- Upper half of a two-cell lithium pack for a teaching drone; pupils build bricks on top of it.
- Datum: the rim of the lower half and the pack's front face.
- Lower half: 30 × 55.1 mm outside, corners R1.5, wall 0.9. A ridge on its rim, 0.3 high, melts by 0.2 in ultrasonic welding. Ten keys inside the rim stand 1.5 above it and locate the upper half for welding, with 0.05 of play at each side and 0.1 at each end.
- Cells: their top lies 7.1 mm above the rim, and they may swell by 1.3 mm.
- Circuit board: upright, 27 wide and 0.8 thick, its middle 6.5 mm behind the front face, reaching 8.1 mm above the rim.
- Bricks: studs 4.8 mm across, 1.8 high, at 8 mm pitch, first row 4.9 mm behind the front face, on a surface 9.4 mm above the rim once welded.
- About 40 N pushes a brick plate on.
- V-0 flame rating; 20,000 a year.

A PC-ABS rated V-0 at the 0.9 mm wall meets the flame demand and welds to a lower half of the same kind. The case is injection moulded, open at the seam, with 1 degree of draft.

It is 9.3 mm high. The last 0.1 of the welding ridge brings its top to the 9.4 mm that the bricks need. Walls and roof are 0.9 mm, so the ceiling ends 8.5 mm above the rim and leaves the cells 1.4 mm to swell.

Four studs fit across the width and six rows along it; a seventh would overhang the tail. The studs are hollow, with 0.9 mm walls like the roof, against sink marks.

Inside, two ribs on each side wall hold the board's upper corners in a slot 1.0 mm wide. The ribs hang 3 mm from the ceiling and have a flared mouth, because the case comes down blind over the board. How far the roof bends under 40 N is to be tested.

The model, in CadQuery:

```python
"""Battery case. Origin: on the centre line, 18.9 mm behind the front face, which looks to -y, and level with the case's lower edge, 0.1 mm above the lower half's rim once welded."""

import cadquery as cq

DRAFT = 1
FINE_DRAFT = 0.75  # on the ribs; the studs are straight
RIB = 1.0
PLAY = 0.1
LEAD_IN = 0.3
PITCH = 8
STUD_D, STUD_BORE, STUD_H = 4.8, 3.0, 1.8
POCKET_H = 3.0
TAIL_Y = 36.2
DECK_H = 5.4
BLOCK_H = 25.2
STUD_COLUMNS = 4
BATTERY_STUD_Y = 6
BATTERY_STUD_ROWS = 6
RIDGE_H = 0.3
WELD_SINK = 0.2
BATTERY_W, BATTERY_FRONT, BATTERY_H, BATTERY_SEAM, BATTERY_R, BATTERY_EDGE, BATTERY_TAIL_EDGE = 30, -18.9, BLOCK_H - DECK_H + WELD_SINK, 10.4, 1.5, 0.8, 3
PACK_WALL = 0.9
PACK_BOARD_Y = -12
PACK_BOARD_T = 0.8
PACK_RIB_X = 12.4
CASE_Z = BATTERY_SEAM + RIDGE_H
SIDES = (1, -1)


def down(z):
    """A plane that looks down and keeps y."""
    return cq.Plane(origin=(0, 0, z), xDir=(-1, 0, 0), normal=(0, 0, -1))


def studs(top, y, rows):
    """Hollow studs on the brick grid; their roots reach into the wall below."""
    root = PACK_WALL * 0.8
    bores = (
        cq.Workplane("XY", origin=(0, y, top))
        .rarray(PITCH, PITCH, STUD_COLUMNS, rows)
        .circle(STUD_BORE / 2)
        .extrude(STUD_H)
    )
    return (
        cq.Workplane("XY", origin=(0, y, top - root))
        .rarray(PITCH, PITCH, STUD_COLUMNS, rows)
        .circle(STUD_D / 2)
        .extrude(root + STUD_H)
        .cut(bores)
    )


def funnel(y, z, width, depth, reach):
    """The lead-in at the mouth of a board's slot; depth is negative if the slot opens upward."""
    mouth, throat = width / 2 + LEAD_IN + PLAY, width / 2
    return (
        cq.Workplane("YZ")
        .polyline([(y - mouth, z), (y + mouth, z), (y + throat, z + depth), (y - throat, z + depth)])
        .close()
        .extrude(reach, both=True)
    )


def battery_crown(inset):
    """The upper half's outside, or the room in it; z counts from the case's lower edge."""
    height = BATTERY_H - CASE_Z - inset
    rear = TAIL_Y - inset
    edge = BATTERY_TAIL_EDGE - inset
    plan = (
        cq.Sketch()
        .rect(BATTERY_W - 2 * inset, TAIL_Y - BATTERY_FRONT - 2 * inset)
        .vertices()
        .fillet(BATTERY_R - inset)
    )
    side = (
        cq.Workplane("YZ")
        .moveTo(2 * BATTERY_FRONT, 0)
        .lineTo(rear, 0)
        .lineTo(rear, height - edge)
        .tangentArcPoint((rear - edge, height), relative=False)
        .lineTo(2 * BATTERY_FRONT, height)
        .close()
        .extrude(BATTERY_W, both=True)
    )
    return (
        cq.Workplane("XY", origin=(0, (BATTERY_FRONT + TAIL_Y) / 2, 0))
        .placeSketch(plan)
        .extrude(height, taper=DRAFT)
        .intersect(side)
    )


def board_slots(z):
    """Two ribs on each side wall take the pack's board between them."""
    middle, half = PACK_BOARD_Y - PACK_BOARD_T / 2, PACK_BOARD_T / 2 + PLAY
    outer = BATTERY_W / 2 - PACK_WALL + PLAY
    ribs = (
        cq.Workplane(down(z))
        .pushPoints([(s * (PACK_RIB_X + outer) / 2, middle + t * (half + RIB / 2)) for s in SIDES for t in SIDES])
        .rect(outer - PACK_RIB_X, RIB)
        .extrude(POCKET_H, taper=FINE_DRAFT)
    )
    return ribs.cut(funnel(middle, z - POCKET_H, 2 * half, RIB, BATTERY_W))


top = BATTERY_H - CASE_Z
case = (
    battery_crown(0)
    .edges()
    .filter(lambda edge: edge.Center().z > top - BATTERY_TAIL_EDGE and abs(edge.Center().x) > BATTERY_W / 2 - BATTERY_R)
    .fillet(BATTERY_EDGE)
    .union(studs(top, BATTERY_STUD_Y, BATTERY_STUD_ROWS))
    .cut(battery_crown(PACK_WALL))
    .union(board_slots(top - PACK_WALL))
)

result = case
```
